The spine plate of a perching quadcopter joins the rotor arms below it to the claw above, with a camera ahead and a small board behind. From the craft's centre, x across and y to the tail, M2 screws to the arm plate pass at (±18.03, 0) and (0, ±18.03), under the claw's flat foot, so nothing may stand proud there. M2 studs 5 mm long pass at (±26.5, 0) and (0, ±28) and need 2 mm of thread above the plate; further M2 screws pass at (±11.5, −34.5), (±11.5, −56.5) and (±5.5, 48).

A 6.6 × 10.1 mm plug header rises into it at (−3.35, 38) and takes its plug from above, cooling air leaves at the centre, and from y 43 the tail runs between walls 20 mm apart. The camera, its centre some 45 mm up, jolts it with 20 N; the claw pulls with up to 12 N. Ten a year, used dry.

Everything here meets a flat face, so a flat plate does the job. I rout it from 2.5 mm phenolic laminate, which does not conduct beside the boards and leaves 2.5 mm of each stud for the thread above.

The jolt tips the camera and bends the front tongue. At 30 mm wide, less two holes, the section is 25.6 × 2.5²/6 = 26.7 mm³, so 20 N × 45 mm gives 34 MPa, within the laminate's strength.

The four arm-plate screws are countersunk from above, so the claw's foot lies flat. All screw holes are 2.2 mm. The tail is 19 mm wide, 0.5 mm clear of each wall, but 0.3 mm at the walls' front corners, where the outline's radius fills in. The plug's slot, 8 × 11.6 mm, leaves 0.7 mm beside the header, 0.4 mm at its corners and 2.15 mm of plate at the near edge. A 14 mm hole lets the air out. Outline corners have a 3 mm radius, which a router cuts easily.

CAD program (FreeCAD, mm):

```python
"""Top plate."""

import math

import FreeCAD as App
import Part
from FreeCAD import Vector

M2_CLEAR = 2.2
M2_SINK = 4.5
SINK = (M2_SINK - M2_CLEAR) / 2
TOP_T = 2.5
VENT_D = 14
TONGUE_W, TONGUE_END, TAIL_W, TAIL_END, WING_X = 30, -62, 19, 56, 31
STACK = 25.5  # arm-plate screws: a 25.5 mm square, turned 45 degrees
STACK_AT = [(STACK / math.sqrt(2) * x, STACK / math.sqrt(2) * y) for x, y in ((1, 0), (0, 1), (-1, 0), (0, -1))]
POST_X = 26.5
POST_Y = 28
POSTS = [(POST_X, 0), (0, POST_Y), (-POST_X, 0), (0, -POST_Y)]
CHEEK_X = 11.5
MOUNT_Y = (-56.5, -34.5)
MOUNT_AT = [(s * CHEEK_X, y) for y in MOUNT_Y for s in (-1, 1)]
TAIL_FROM = 43
TAIL_AT = [(-5.5, 48), (5.5, 48)]
CLAW_BOARD_Y = TAIL_AT[0][1]
SERVO_PLUG = (-4.1, -10)
HEADER_OFF = 0.75
HEADER_SLOT, HEADER_AT = (8, 11.6), (SERVO_PLUG[0] + HEADER_OFF, CLAW_BOARD_Y + SERVO_PLUG[1])
UP = Vector(0, 0, 1)
DOWN = Vector(0, 0, -1)


def pegs(points, way, d, length):
    """Cylinders that start at the points and run that way."""
    return [Part.makeCylinder(d / 2, length, point, way) for point in points]


def bores(shape, points, way, d, depth, lead=0):
    """Holes from the points inward, with a 45 degree lead-in or countersink."""
    shape = shape.cut(pegs(points, way, d, depth))
    if lead:
        shape = shape.cut([Part.makeCone(d / 2 + lead, d / 2, lead, point, way) for point in points])
    return shape


def level(spots, z):
    return [Vector(x, y, z) for x, y in spots]


def round_corners(prism, radius):
    """The upright prism with its vertical edges rounded."""
    return prism.makeFillet(radius, [e for e in prism.Edges if e.BoundBox.ZLength > TOP_T / 2])


side = [(TONGUE_W / 2, TONGUE_END), (TONGUE_W / 2, -37), (24, -32), (WING_X, -25), (WING_X - 3, -12), (WING_X, -4), (WING_X, 4), (WING_X - 3, 12),
        (WING_X, 25), (24, 32), (TAIL_W / 2, TAIL_FROM - 0.5), (TAIL_W / 2, TAIL_END)]
outline = level(side + [(-x, y) for x, y in reversed(side)], 0)
plan = Part.Face(Part.makePolygon(outline + outline[:1]))
part = round_corners(plan.extrude(Vector(0, 0, TOP_T)), 3)

slot_w, slot_l = HEADER_SLOT
slot = Part.makeBox(slot_w, slot_l, TOP_T, Vector(HEADER_AT[0] - slot_w / 2, HEADER_AT[1] - slot_l / 2, 0))
part = part.cut(round_corners(slot, 1.5))  # for the servo's plug

part = bores(part, level(POSTS + MOUNT_AT + TAIL_AT, 0), UP, M2_CLEAR, TOP_T)
part = bores(part, level(STACK_AT, TOP_T), DOWN, M2_CLEAR, TOP_T, SINK)
part = bores(part, [Vector(0, 0, 0)], UP, VENT_D, TOP_T)  # cooling air

result = part
Part.show(result)
```
